The battery hatch of a waterproof drone shuts on this seal. The opening is 75 x 143 mm with 6 mm corners, and round it, starting 1.4 mm outside its edge, runs a groove 3.3 mm wide and 2.5 deep. The seat is arched along its length with a radius of 400 mm. A rib 1.7 mm wide under the hatch reaches 0.4 mm into the groove. Only six finger-tight screws hold the thin plastic hatch, so the seal must close with little force, some 15 N a screw at most. It is opened at every battery change, gets sand and salt on it, and has to stay in place when the hatch comes off. Water may stand 1 m deep. Yearly need: 3,000.

Little force and a flexible hatch rule out solid rubber. Closed-cell sponge gives way easily and doesn't soak up water. A section of 3 x 3 mm stands 0.5 proud of the groove, and the rib closes it to 2.1, a squeeze of 30%. At about 0.15 N a millimetre over 445 mm that is 67 N, or 11 N for each screw.

I cut it as one closed ring from self-adhesive sheet with a steel-rule die, so there is no joint. The ring is about 84 x 152 mm outside and 78 x 146 inside. It is cut flat and bends to the seat's gentle arch when it is laid in. The adhesive keeps it in the groove. Sponge takes a set with time, so this is a piece to replace, and its sealing at 1 m has to be tested.

The model, in FreeCAD:

```python
"""Hatch gasket. It is cut flat and takes the seat's arch, so its ends lean outward."""

import math
import FreeCAD as App
import Part
from FreeCAD import Vector

SEAT_TOP, SEAT_R = 174.5, 400  # the hatch's seat is arched along its length
OPENING = (75, 143, 6)
HATCH_GROOVE = (1.4, 4.7, 2.5)  # from the opening's edge, and depth
GASKET_W, GASKET_H, GASKET_SHUT = 3, 3, 2.1  # closed-cell sponge: about 0.15 N a mm shuts it by 30%


def rounded(size, grow, z):
    """A rounded rectangle (width, length, corner), grown all round, at height z."""
    x, y, r = size[0] / 2 + grow, size[1] / 2 + grow, size[2] + grow
    m = r * (1 - math.sqrt(0.5))
    right = [Vector(x, -y + r, z), Vector(x, y - r, z)]
    back = [Vector(x - r, y, z), Vector(-x + r, y, z)]
    left = [Vector(-x, y - r, z), Vector(-x, -y + r, z)]
    front = [Vector(-x + r, -y, z), Vector(x - r, -y, z)]
    curves = [
        Part.LineSegment(*right),
        Part.Arc(right[1], Vector(x - m, y - m, z), back[0]),
        Part.LineSegment(*back),
        Part.Arc(back[1], Vector(-x + m, y - m, z), left[0]),
        Part.LineSegment(*left),
        Part.Arc(left[1], Vector(-x + m, -y + m, z), front[0]),
        Part.LineSegment(*front),
        Part.Arc(front[1], Vector(x - m, -y + m, z), right[0]),
    ]
    return Part.Wire([c.toShape() for c in curves])


def seat_z(y):
    return SEAT_TOP - SEAT_R + math.sqrt(SEAT_R**2 - y**2)


def arch(below):
    """All that lies under the hatch's seat, lowered by below."""
    radius = SEAT_R - below
    half, bottom = 130, SEAT_TOP - 50
    spring = SEAT_TOP - SEAT_R + math.sqrt(radius**2 - half**2)
    start, end = Vector(-100, -half, spring), Vector(-100, half, spring)
    top = Part.Arc(start, Vector(-100, 0, SEAT_TOP - below), end).toShape()
    rest = Part.makePolygon([end, Vector(-100, half, bottom), Vector(-100, -half, bottom), start])
    return Part.Face(Part.Wire([top] + rest.Edges)).extrude(Vector(200, 0, 0))


def gasket_plan(side):
    """Width, length and corner of the hatch gasket's outer (side 1) or inner (-1) edge."""
    grow = (sum(HATCH_GROOVE[:2]) + side * GASKET_W) / 2
    return OPENING[0] + 2 * grow, OPENING[1] + 2 * grow, OPENING[2] + grow


lofts = []
for side in (1, -1):
    wide, long, corner = gasket_plan(side)
    level = seat_z(long / 2) - HATCH_GROOVE[2] + GASKET_SHUT / 2
    sections = [rounded((wide, long * (1 + rise / SEAT_R), corner), 0, level + rise) for rise in (-4, 12)]
    lofts.append(Part.makeLoft(sections, True, True))

outer, inner = lofts
gasket = outer.cut(inner)
gasket = gasket.common(arch(HATCH_GROOVE[2] - GASKET_H))
gasket = gasket.cut(arch(HATCH_GROOVE[2]))

result = gasket
Part.show(result)
```
